Between the foot and the head of a robot's pedestal, a column has to carry about 1.5 t. The foot's upper face and the head's lower face are 750 mm apart. The head is a disc of 900 mm diameter, and a block on the outside is cut to the same 450 mm radius. An emergency stop bends the column with 25 kN m over its whole height, and a crash twists it with 50 kN m. Since the tool works 3.3 m from the axis, the head may lean by no more than 0.05 mrad. 800 are needed a year, for damp foundries.

Lean decides this part, not strength. A tube 900 mm across with a 10 mm wall has a second moment of area of 2.8 × 10⁹ mm⁴. Under 25 kN m it leans by 0.03 mrad over 750 mm, which moves the tool by 0.1 mm. A 5 mm wall would double that and miss the limit. The bending stress is only about 4 MPa, so S235 does.

The shell is cut flat, rolled to a full circle and welded along one seam. The edges are square and stop 1.5 mm short of each other. From one side the weld wouldn't reach through 10 mm, so the seam gets a submerged-arc run from inside and one from outside, the first on a bed of flux, and the two meet in the middle of the wall. The ends are plain and square, ready for welding to foot and head.

CAD program (CadQuery, mm):

```python
"""Pedestal shell."""

import cadquery as cq

PEDESTAL_HIGH = 835
FLOOR_T = 25
SHELL_D, SHELL_T, SHELL_GAP = 900, 10, 1.5
TOP_T = 30
SHELL_HIGH = PEDESTAL_HIGH - FLOOR_T - 2 * TOP_T

shell = (
    cq.Workplane("XY")
    .circle(SHELL_D / 2)
    .circle(SHELL_D / 2 - SHELL_T)
    .extrude(SHELL_HIGH)
)

# root gap of the seam
gap = cq.Workplane("XY").box(SHELL_GAP, SHELL_D, SHELL_HIGH, centered=(True, False, False))

result = shell.cut(gap)
```
